Please design the innermost rib of a drone's tail panel. It keeps the two skins apart and at their right height near the root. The same part should serve both panels; we need 120 a year.

Datum: the spar's axis, on the chord plane; x runs aft. The section is symmetrical about that plane. The skins' 2 mm foam liners leave these half heights: 8.0 mm at x -168, where they begin, 11.5 at -154, 15.7 at -97, 12.5 at -20, 10.9 at the spar and 9.4 at +15, where a web closes the panel. The panel gets thinner outboard.

The spar is a 12 mm carbon tube. The skins grow with heat and the spar does not, so the rib must be free to move along it. A 2.5 mm servo lead runs on the chord plane at x -22. The rib's share of the air load is about 20 N. It has to find its own station when the panel is closed; for this each liner has two slots, 22 mm along x and 2.3 mm wide, centred at x -126.2 and -62.6.

At 20 N, stiffness while gluing matters more than strength. Laser-cut 2 mm plywood is light, glues well and needs no tool.

The laser cuts square edges, so I draw the outline at the outboard face, where the panel is thinnest; the glue fills the slight gap at the other face. The section's symmetry lets one part fit left and right.

Four tabs, 20 mm long and 1.7 high, enter slots in the liners and fix the station. They stop short of the skins, so they cannot show through. The spar's hole is 12.2 mm and stays unglued, which leaves the rib free to slide.

A window 146 × 14 mm takes out weight and lets the servo lead through. It ends 8 mm ahead of the spar hole. The rear edge is straight, for bonding to the web.

The model, in CadQuery:

```python
"""Tail rib A. It lies between the liners, and its tabs in their slots set its station.

x runs aft from the tip of the drone's spinner, so the spar's axis, the brief's datum, is at x 1686, z 0. The rib's middle plane is y 0.
"""

import math
import cadquery as cq

UPPER, LOWER = 1, -1
BOND = 0.12  # epoxy line between a skin and what it covers
THIN_PLY = 2  # plain ribs
TAB = 20
TAIL_ROOT_Y = 114
PLANFORM = (TAIL_ROOT_Y, 1498, 1791, 0.25, 0)  # at a station: y, leading edge, trailing edge; then the sweep of both, mm a mm
AEROFOIL = (0.14, 0.03, 1)  # each face is sqrt(t) (1 - t) (a + b (1 - t) ^ n) of the chord: a, b, n
SKIN = 0.3  # wall of the tail
LINER = 2  # thickness
LINER_START = 0.05  # share of the chord
TAIL_TAB_SHARES = (0.2, 0.42)  # of the chord, where the tail's ribs pass through the liners
EDGE = 1.2  # half the trailing edge
TAIL_SPAR_X = 1686
TAIL_SPAR = (12, 10)  # outside, bore
TAIL_RIB_Y = 130
SURFACE_CHORD = 76
WEB, WEB_X = 4, -12  # the rear web, ahead of the hinge
WEB_FRONT = WEB_X - WEB / 2
LINING = SKIN + LINER + 2 * BOND  # from the outside to the bond line on the liner


def chord_ends(y):
    y0, lead, trail, lead_sweep, trail_sweep = PLANFORM
    return lead + lead_sweep * (y - y0), trail + trail_sweep * (y - y0)


def chord_share(x, y):
    lead, trail = chord_ends(y)
    return (x - lead) / (trail - lead)


def skin_z(face, x, y):
    lead, trail = chord_ends(y)
    t = chord_share(x, y)
    a, b, n = AEROFOIL
    return face * ((trail - lead) * math.sqrt(t) * (1 - t) * (a + b * (1 - t) ** n) + t * EDGE)


def under_skin(face, t, y, depth):
    """A point so far under the skin, at a share of the chord."""
    lead, trail = chord_ends(y)
    x = lead + t * (trail - lead)
    z = skin_z(face, x, y)
    slope = z - skin_z(face, x + 1, y)
    inward = -face * depth / math.hypot(slope, 1)
    return x + slope * inward, z + inward


def skin_curve(face, shares, y, depth, count=14):
    a, b = map(math.sqrt, shares)
    return [under_skin(face, (a + (b - a) * k / count) ** 2, y, depth) for k in range(count + 1)]


def band(a, b):
    """The outline between two curves."""
    return (
        cq.Workplane("XZ")
        .spline(a, parameters=list(range(len(a))))
        .lineTo(*b[-1])
        .spline(b[-2::-1], parameters=list(range(len(b))), includeCurrent=True)
        .close()
    )


y, thick = TAIL_RIB_Y, THIN_PLY
far = y + thick / 2
lead, trail = chord_ends(far)
end = trail - SURFACE_CHORD + WEB_FRONT - BOND
shares = LINER_START, chord_share(end + 5, far)

# A lightening hole along the section's mean line
x0, x1 = lead + 24, TAIL_SPAR_X - 14
window_height = min(2 * (skin_z(UPPER, x, y) - LINING) for x in (x0 + 6, x1 - 6)) - 9

rib = (
    band(*[skin_curve(face, shares, far, LINING) for face in (UPPER, LOWER)])
    .moveTo(TAIL_SPAR_X, 0)
    .circle(TAIL_SPAR[0] / 2 + 0.1)
    .moveTo((x0 + x1) / 2, 0)
    .slot2D(x1 - x0, window_height)
    .extrude(thick / 2, both=True)
)

tab_lead, tab_trail = chord_ends(y)
for face in (UPPER, LOWER):
    for share in TAIL_TAB_SHARES:
        x = tab_lead + share * (tab_trail - tab_lead)
        tab = [chord_share(x + s * TAB / 2, far) for s in (-1, 1)]
        rib = rib.union(
            band(*[skin_curve(face, tab, far, depth, 3) for depth in (SKIN + 0.5, LINING + 1)])
            .extrude(thick / 2, both=True)
        )

rib = rib.cut(
    cq.Workplane("XY").box(40, 2 * thick, 100, centered=(False, True, True)).translate((end, 0, 0))
)

result = rib
```
